Both ends of a clear pressure tube need the same end fitting: it seals in the tube and carries a cap or a dome.

Datum: the tube's axis and the fitting's outer face.

- Tube: 114.3 outside; bore 102.6 for the first 22 mm. Its end stands 6.5 behind the outer face.
- Stock O-rings: 96 x 3.5 and 93 x 2.
- Cap or dome ring: six M3 on a 107 mm circle, the first 10° from horizontal. The dome's brim is 100 across.
- Nuts inside the cap reach 43.3 from the axis; bolts reach 10 deep.
- At one end, an electronics tray is screwed on with M3 at 41.5 either side, 7 above the axis, 26.5 behind the face. It brings a bending moment of 2 N m.
- Pressure is 1.01 MPa outside, in salt water.
- Students must be able to start the tube off with a blade.
- 400 a year.

Round seals and true diameters make this a turned part, in 6061-T6, anodised against salt. Holes, face groove and lugs follow on the mill.

The spigot is 102.3 mm across and 20 long. Its two grooves are 97 mm across at the bottom, which squeezes the 3.5 mm rings by 20% in the bore. A face groove 1.5 mm deep takes the 2 mm ring and seals cap or dome.

The lip's bore of 88 mm clears the nuts. Behind it the spigot is opened to 92 mm, leaving 2.5 mm under the grooves: 1.01 x 48.5 / 2.5 = 20 MPa. Two lugs, 8 mm thick, are left standing for the tray's screws. Both ends use the same part, so one spare serves either.

Three notches, 10 mm wide and 2 deep, in the lip's back face let a blade push against the tube's end.

The part in CadQuery (millimetres):

```python
"""Flange."""

import math
import cadquery as cq

TUBE_D = 114.3
LIP, SPIGOT, SPIGOT_D, FLANGE_BORE, SPIGOT_BORE = 6.5, 20, 102.3, 88, 92
GLAND_ZS, GLAND_WIDTH, GLAND_D = (-12.5, -20.5), 4.8, 97  # for O-rings 96 x 3.5
LUG_X, LUG_Z, LUG_WIDTH, LUG_T, LUG_BORE, LUG_ROOT_R = 41.5, 7, 9, 8, 76, 5.5  # the tray is screwed to the stern flange's lugs
PRY_NOTCHES, PRY_TURN, PRY_WIDTH, PRY_DEPTH, PRY_R, PRY_CORNER_R = 3, 40, 10, 2, 52, 3.2
FACE_GLAND_D, FACE_GLAND_WIDTH, FACE_GLAND_DEPTH = 95, 2.7, 1.5  # for an O-ring 93 x 2
CAP_SCREWS, CAP_SCREW_R, CAP_SCREW_TURN = 6, 53.5, 10

LUG_HOLES = [(-LUG_X, LUG_Z), (LUG_X, LUG_Z)]

bore, seat, end = FLANGE_BORE / 2, SPIGOT_D / 2, -LIP - SPIGOT


def spigot_pocket():
    """The room inside the spigot, which leaves the two lugs standing."""
    r = SPIGOT_BORE / 2
    low, high = LUG_Z - LUG_WIDTH / 2, LUG_Z + LUG_WIDTH / 2
    x_low, x_high = math.sqrt(r**2 - low**2), math.sqrt(r**2 - high**2)
    tip = LUG_X - LUG_WIDTH
    return (
        cq.Workplane("XY", origin=(0, 0, end))
        .moveTo(-x_low, low)
        .threePointArc((0, -r), (x_low, low))
        .lineTo(tip, low)
        .lineTo(tip, high)
        .lineTo(x_high, high)
        .threePointArc((0, r), (-x_high, high))
        .lineTo(-tip, high)
        .lineTo(-tip, low)
        .close()
        .extrude(SPIGOT)
        .edges("|Z")
        .filter(lambda e: abs(math.hypot(e.Center().x, e.Center().y) - r) < 0.01)
        .fillet(LUG_ROOT_R)
    )


flange = (
    cq.Workplane("XZ")
    .polyline([
        (bore, 0), (TUBE_D / 2, 0), (TUBE_D / 2, -LIP), (seat, -LIP), (seat, end + 2), (seat - 1, end),
        (LUG_BORE / 2, end), (LUG_BORE / 2, end + LUG_T), (bore, end + LUG_T),
    ])
    .close()
    .revolve(360, (0, 0, 0), (0, 1, 0))
    .cut(spigot_pocket())
)

glands = (
    cq.Workplane("XZ")
    .pushPoints([(GLAND_D / 2 + 2.5, z) for z in GLAND_ZS])
    .rect(5, GLAND_WIDTH)
    .revolve(360, (0, 0, 0), (0, 1, 0))
)
face_gland = (
    cq.Workplane("XZ")
    .center(FACE_GLAND_D / 2, 0)
    .rect(FACE_GLAND_WIDTH, 2 * FACE_GLAND_DEPTH)
    .revolve(360, (-FACE_GLAND_D / 2, 0, 0), (-FACE_GLAND_D / 2, 1, 0))
)
flange = flange.cut(glands).cut(face_gland)

cap_holes = (
    cq.Workplane("XY")
    .polarArray(CAP_SCREW_R, CAP_SCREW_TURN, 360, CAP_SCREWS)
    .circle(1.5)
    .extrude(-LIP)
)
lug_holes = cq.Workplane("XY").pushPoints(LUG_HOLES).circle(1.5).extrude(end)
flange = flange.cut(cap_holes).cut(lug_holes)

# a blade in these notches starts the tube off the rings
notches = (
    cq.Workplane("XY", origin=(0, 0, -LIP))
    .polarArray(PRY_R + PRY_WIDTH, PRY_TURN, 360, PRY_NOTCHES)
    .rect(2 * PRY_WIDTH, PRY_WIDTH)
    .extrude(PRY_DEPTH)
    .edges("|Z")
    .fillet(PRY_CORNER_R)
)

result = flange.cut(notches)
```
